When a pallet truck backs out of an empty pallet, the bottom boards, 22 mm thick, must slide under the fork's steel and on to a roller without catching. Design the runner that leads them there. It sits against the inner face of an upright steel web.

Measure from the wheel lever's pin toward the fork's heel, and up from the floor. The web's lower edge is at 25 mm until 85 mm from the pin, then slopes to 12 mm at 20 mm from it. The web has two 6.6 mm holes, 110 and 55 mm from the pin, both 46 mm up. The lever moves beside the pin: its edge comes to 25 mm at 36 mm up and 28 mm at 59 mm up. The fork's roof is at 80 mm. Each runner carries up to 0.4 kN. We use 320 a year on dry, dusty floors.

The board has to rub on something that slides on wood and doesn't gouge it, so the runner is acetal, milled from 12 mm plate. A laser would leave so thick an edge melted and tapered, and acetal burns easily and gives off formaldehyde. A mould would not pay for so simple a shape.

Its lower edge starts at 25 mm, above the board's top, and falls to 10 mm over 85 mm of length. That is a 10° ramp, followed by an 18 mm flat. At 10 mm it stands 2 mm below the web's lowest steel, so the board touches plastic only. A 50 mm radius eases the change from ramp to flat.

The end stops 27 mm from the pin, about 2 mm short of the lever. Higher up the lever comes closer, so that upper corner is rounded at 20 mm. Two M6 threads, 55 mm apart, take screws through the web's holes, and a worn runner can be changed without touching the steel.

The model, in CadQuery:

```python
"""Exit skid. Leads a bottom board under the web's belly at 10 degrees, and on to the exit roller

y runs from the fork's heel toward its tip, with the lever's pin at y = 875; z is the height above the floor.
"""

import cadquery as cq

FORK_BOTTOM = 25
SKID_T = 12
SKID_BOTTOM = 10
EXIT_SKID_TOP = 56
EXIT_SKID_Y, EXIT_SKID_SCREWS = (745, 830, 848), [(765, 46), (820, 46)]


def outline(plane, corners, thickness):
    """A polygon plate; the third number rounds that corner."""
    plate = cq.Workplane(plane).polyline([c[:2] for c in corners]).close().extrude(thickness)
    for y, z, radius in corners:
        corner = cq.selectors.NearestToPointSelector((thickness / 2, y, z))
        plate = plate.edges("|X").edges(corner).fillet(radius)
    return plate


tip, flat, heel = EXIT_SKID_Y
part = outline("YZ", [(tip, FORK_BOTTOM, 3), (flat, SKID_BOTTOM, 50), (heel, SKID_BOTTOM, 3), (heel, EXIT_SKID_TOP, 20), (tip, EXIT_SKID_TOP, 3)], SKID_T)
part = part.cut(cq.Workplane("YZ").pushPoints(EXIT_SKID_SCREWS).circle(6 / 2).extrude(SKID_T))

result = part
```
